Needed: the curved wall of a small centrifugal fan housing, 480 a year. It gathers air from the wheel and leads it to the outlet.

- Datum: the wheel's axis. The wheel is 250 in diameter, runs at 2800 r/min and must stay at least 12 mm clear.
- Two flat side plates, 88 apart, are welded to the wall's edges. They reach from x = -165 to 200 and from y = -180 to 160.
- The outlet is at y = 160, from x = 74 to 194, and blows up.
- An upright cut-off plate stands at x = 74, from y = 117 to the outlet. The wall starts there.
- Duty: 600 m³/h at about 700 Pa, 5 to 40 °C, filtered indoor air.

A true spiral changes radius all the way, which is slow to roll. Two arcs and a straight come close enough. The wall starts at the cut-off, runs over the top at an inside radius of 146, round the bottom at 176, and then straight up 160 to the outlet. The arcs meet at the far left with a common tangent, so there is no kink.

The gap to the wheel grows as the air collects: 14 mm at the cut-off, 33 at the left and 69 where the outlet begins. The tightest place keeps the 12 mm asked.

It is one strip of 1.0 mm DC01, 88 wide and about 1035 long, rolled and then welded between the plates. At 700 Pa the welded edges hold so thin a wall. Powder coating follows with the whole housing.

The model, in OpenSCAD:

```openscad
// Scroll wrap. From the tongue over the top, round the bottom and up the outlet.

$fn = 360;

SHEET = 1;
SCROLL_W = 88;
SCROLL_TOP_R = 146;
SCROLL_TOP_X = -12;
SCROLL_LOW_R = 176;
SCROLL_LOW_X = SCROLL_TOP_X - SCROLL_TOP_R + SCROLL_LOW_R;
OUTLET_L = 120;
OUTLET_Y = 160;
OUTLET_X = SCROLL_LOW_X + SCROLL_LOW_R - OUTLET_L / 2;
TONGUE_X = OUTLET_X - OUTLET_L / 2;
WRAP_END = acos((TONGUE_X - SHEET - SCROLL_TOP_X) / (SCROLL_TOP_R + SHEET));  // where it meets the tongue

function polar(r, angle) = [r * cos(angle), r * sin(angle)];

// Points of an arc about [x, 0], without its last point
function arc(r, x, start, end) =
    let (n = ceil($fn * (end - start) / 360))
    [for (i = [0 : n - 1]) [x, 0] + polar(r, start + (end - start) * i / n)];

// One face of the sheet, t out from the inside of the scroll
function wrap(t) =
    let (top_r = SCROLL_TOP_R + t, low_r = SCROLL_LOW_R + t)
    concat(
        arc(top_r, SCROLL_TOP_X, WRAP_END, 180),
        arc(low_r, SCROLL_LOW_X, 180, 360),
        [[SCROLL_LOW_X + low_r, 0], [SCROLL_LOW_X + low_r, OUTLET_Y]]
    );

function reverse(points) = [for (i = [len(points) - 1 : -1 : 0]) points[i]];

linear_extrude(height = SCROLL_W)
    polygon(concat(wrap(0), reverse(wrap(SHEET))));
```
